When a trip magnet in a residual-current breaker pulls in, this part carries the plunger's movement through the fixed pole to the trip bar.

Datum: the plunger's front face at rest; x in the direction of pull (mm).

- Fixed in the plunger's axial hole, 1.5 mm wide and 3 mm deep.
- Passes a return spring, at least 1.8 mm inside, and the steel pole at x 3 to 9.8, whose narrowest bore is 1.7 mm.
- The plunger moves 3 mm, until it meets the pole.
- Trip bar: surface at x 12.5 in the short-circuit magnet, 12.8 in the leakage magnet. It must not be touched at rest.
- Push the bar at least 2 mm, to free the latch and then knock the contact arm open.
- Force: about 16 N in the leakage magnet; short-circuit blows are harder.
- It must not weaken the magnet's pull.
- Two per breaker, 600,000 a year.

This pin crosses the 3 mm gap that the magnet works to close. A steel pin would lead flux past the gap and cost pull, so it is brass C260, which is not magnetic.

The length follows from the bar. With 3 mm held in the plunger, a 15.2 mm pin ends at x 12.2. That leaves 0.3 mm to the bar in the short-circuit magnet and 0.6 mm in the leakage magnet, so neither touches at rest. Of the 3 mm stroke, 2.7 and 2.4 mm then reach the bar, more than the 2 mm asked.

At 1.5 mm across it fills the plunger's hole and slides in the 1.7 mm bore. The leakage magnet's 16 N on 1.77 mm² is 9 MPa. The harder blows on short circuit remain to be tested.

A plain pin needs no forming: it is cut from drawn rod and tumbled. The ends have 0.2 mm chamfers, which help it into the plunger.

The model, in CadQuery:

```python
"""Striker. z runs along the brief's x; z = 0 is the end held in the plunger, at x -3."""

import cadquery as cq

STRIKER_D = 1.5
STRIKER_L = 15.2

d = STRIKER_D
length = STRIKER_L
chamfer_ = 0.2

result = (
    cq.Workplane("XY")
    .circle(d / 2)
    .extrude(length)
    .faces("<Z or >Z")
    .edges()
    .chamfer(chamfer_)
)
```
